- Guides the inlet valve's ball in a hand pump and limits its lift to 1 mm.
- It moves with the ball inside a 4.5 mm bore, entered from the outlet end. Distances are along the bore from the edge of the inlet seat, a 2.5 mm hole.
- Inlet ball: 3.5 mm, its centre at 1.22 mm when seated.
- Outlet ball: 6 mm. It closes the bore's far end, and its nearest point is at 11.98 mm. It is seated whenever the inlet opens, and can serve as the stop.
- A light coil spring, 3 mm outside and 2.6 mm inside, stands between this part and the outlet ball, and closes the inlet.
- The pump's port, 3 mm across, enters from the side at 6 mm. Oil must pass freely in both strokes.
- Surrounded by oil at up to 650 bar, equal on all sides; 3,000 a year.

With equal pressure all round, the part carries only the spring and light knocks, so strength hardly matters. Free-cutting steel suits a pin this small, turned from bar and parted off.

The head is 3.5 mm across. In the 4.5 mm bore it leaves a ring of 6.3 mm² for the oil, more than the 4.9 mm² of the inlet hole, so it doesn't throttle the suction. A cup 2.5 mm across and 1 mm deep holds the ball on its rim and keeps it on the axis.

The head is 2 mm thick. With the inlet shut it ends at 4.45 mm, just short of the port's edge at 4.5 mm, so oil leaving the pump doesn't have to squeeze past it.

A 2.2 mm stem fits inside the spring, which pushes on the head's shoulder. The whole part is 8.53 mm long, so the stem's tip stands 1 mm from the seated outlet ball, and that gap is the inlet's lift.

The model, in OpenSCAD:

```openscad
// Ball retainer. Centres the inlet ball, and limits its lift by meeting the seated outlet ball.
// Origin at the cup's rim, 2.45 from the inlet seat's edge when shut, with z toward the outlet ball.
// Places in Y are along the bore from the port's axis, positive toward the inlet

$fn = 96;

INLET_BALL = 3.5;
INLET_SEAT_D = 2.5;
INLET_SEAT_Y = 6;
OUTLET_BALL = 6;
OUTLET_SEAT_D = 4.5;
OUTLET_SEAT_Y = -7;
CHECK_LIFT = 1;
RETAINER_D = 3.5;
RETAINER_T = 2;
RETAINER_STEM_D = 2.2;
CUP_D = 2.5;  // centres the inlet ball on the head
CUP_H = 1;
STEM_CHAMFER = 0.3;
eps = 0.01;

// How far a ball's centre stands from the rim of the hole that it closes.
function seated(ball, seat) = sqrt(ball^2 - seat^2) / 2;

INLET_Y = INLET_SEAT_Y - seated(INLET_BALL, INLET_SEAT_D);
OUTLET_Y = OUTLET_SEAT_Y - seated(OUTLET_BALL, OUTLET_SEAT_D);
RETAINER_Y = INLET_Y - seated(INLET_BALL, CUP_D);
RETAINER_L = RETAINER_Y - CHECK_LIFT - OUTLET_Y - OUTLET_BALL / 2;

module stem(d, length, chamfer) {
    rotate_extrude()
        polygon([
            [0, 0],
            [d / 2, 0],
            [d / 2, length - chamfer],
            [d / 2 - chamfer, length],
            [0, length]
        ]);
}

module pin() {
    difference() {
        union() {
            cylinder(d = RETAINER_D, h = RETAINER_T);
            stem(RETAINER_STEM_D, RETAINER_L, STEM_CHAMFER);
        }
        translate([0, 0, -eps])
            cylinder(d = CUP_D, h = CUP_H + eps);
    }
}

pin();
```
